The levelling rods of a palletizing robot swing on overhung pivots, four per robot and 240 a year. This part is the axle of one such pivot. Distances run from the floor of the pocket behind the boss.

- The boss has a 40 mm bore, 58 mm long. Its pocket is 68 mm across and 16 deep, and is closed by a cap with a 58 mm hollow.
- Next comes a loose spacer, 11 mm long, then a matched pair of taper roller bearings, 40 mm bore and 38 wide, ending at 107 mm.
- A retaining disc with an M12 countersunk screw must clamp the bearing's inner rings.
- Radial load at the bearing: up to 26 kN, with swinging motion.
- The axle goes in from the pocket side, after the rod is in place.

The bearing's middle lies 88 mm from the pocket floor and the boss ends at 58, so the load overhangs by 30 mm. That gives 26 kN × 30 mm = 780 N m, or 124 MPa in a 40 mm shank. 42CrMo4 carries this with a good reserve for the repeated load.

One straight diameter, ground to m6, serves both boss and bearing, because the spacer replaces a shoulder. The pin can then pass through from the pocket. Its head, 54 mm across and 8 thick, stops on the pocket floor and fits inside the cap's hollow.

The shank is 106 mm long, 1 mm short of the stack, so the retaining disc presses on the bearing and not on the pin. The M12 thread is 26 mm deep and ends well outside the section that bends most. The pin is turned from bar and blackened.

The model, in FreeCAD:

```python
"""Rod pin."""

import math
import FreeCAD as App
import Part
from FreeCAD import Vector

PITCH = {12: 1.75}
FIT = 0.02
ROD_BEARING = (40, 68, 38)     # matched pair of 32008 tapered roller bearings
EYE_LIP = 9
EYE_GAP = 4
BOSS_LENGTH, BOSS_POCKET = 72, 16
RETAINER_D = 54


def turned(profile):
    """A solid of revolution about z from (radius, z) corners."""
    points = [Vector(r, 0, z) for r, z in profile]
    face = Part.Face(Part.makePolygon(points + points[:1]))
    return face.revolve(Vector(0, 0, 0), Vector(0, 0, 1), 360)


CHAMFER = 0.6                  # lead-in on every edge
ROD_PIN_END = BOSS_LENGTH - BOSS_POCKET + EYE_GAP + EYE_LIP + ROD_BEARING[2]

start, end = -8, ROD_PIN_END - 1
head, body = RETAINER_D / 2, (ROD_BEARING[0] + FIT) / 2
pin = turned([
    (0, start),
    (head - CHAMFER, start),
    (head, start + CHAMFER),
    (head, -CHAMFER),
    (head - CHAMFER, 0),
    (body, 0),
    (body, end - CHAMFER),
    (body - CHAMFER, end),
    (0, end),
])

# M12 thread in the end face
d, floor = 12, ROD_PIN_END - 27
# Diameter of the drill, and how far it goes past a blind thread
core, past = 10.2, 3 * PITCH[d]
point = core / 2 / math.tan(math.radians(59))
tap = turned([
    (0, floor - past - point),
    (core / 2, floor - past),
    (core / 2, floor),
    (d / 2, floor),
    (d / 2, end),
    (0, end),
])

result = pin.cut(tap)
Part.show(result)
```
